Close the open ends of the carrying handles on a 37 kg robot, so that nobody cuts a hand on a sawn edge and water stays out. The handle is an aluminium tube 22 mm wide and 20 mm high with a 2 mm wall, bevelled by 4 mm along both top edges and rounded with 6 mm below. Inside, rivet nuts 7 mm across, bulged to about 10 mm where they grip the wall, stand up from the floor, the nearest with its centre 14 mm from the tube's end. The caps get knocked against van racks and sit in the sun. We need 800 a year, the same one for all ends if possible.

The handle's section is symmetric left to right, so a single cap fits every end. Its 3 mm head repeats the tube's outline, bevels and rounding included, and a 0.8 mm chamfer takes the edge off where hands and racks touch it.

Behind it a solid spigot goes 8 mm into the tube. The bulge of the nearest rivet nut begins about 14 − 5 = 9 mm in, which leaves 1 mm. The spigot is 0.4 mm smaller than the bore on every side. That gap is for elastic adhesive, which seals the end, takes up the tube's tolerance and gives a little under a knock. A press fit would have to match an extruded bore closely.

PA12 is tough enough for knocks. Printed from powder it needs no mould, which 800 small caps a year wouldn't repay. It is printed outer face down and dyed dark.

CAD program (build123d, mm):

```python
"""Handle cap. The spigot leaves a gap for elastic adhesive."""

from build123d import *

LEAD = 0.5
HANDLE_W = 22
HANDLE_H = 20
HANDLE_EDGE = 4
HANDLE_ROUND = 6
HANDLE_WALL = 2
HANDLE_CAP = 3


def outline(*corners, plane=Plane.XY):
    """A polygon; a third number rounds that corner."""
    with BuildSketch(plane) as sketch:
        Polygon(*[corner[:2] for corner in corners], align=None)
        for x, y, radius in (corner for corner in corners if len(corner) > 2):
            fillet(sketch.vertices().sort_by_distance((x, y, 0))[0], radius)
    return sketch.sketch


def handle_outline(inset=0):
    """Bevelled on top and round below, where the fingers bear."""
    half, top, edge, radius = HANDLE_W / 2 - inset, HANDLE_H - inset, HANDLE_EDGE - inset / 2, HANDLE_ROUND - inset
    return outline((-half, inset, radius), (half, inset, radius), (half, top - edge, 1), (half - edge, top, 1), (edge - half, top, 1), (-half, top - edge, 1))


with BuildPart() as cap:
    extrude(handle_outline(), HANDLE_CAP)
    extrude(handle_outline(HANDLE_WALL + 0.4), -8)
    chamfer(cap.edges().group_by(Axis.Z)[-1], 0.8)
    chamfer(cap.edges().group_by(Axis.Z)[0], LEAD)

result = cap.part
```
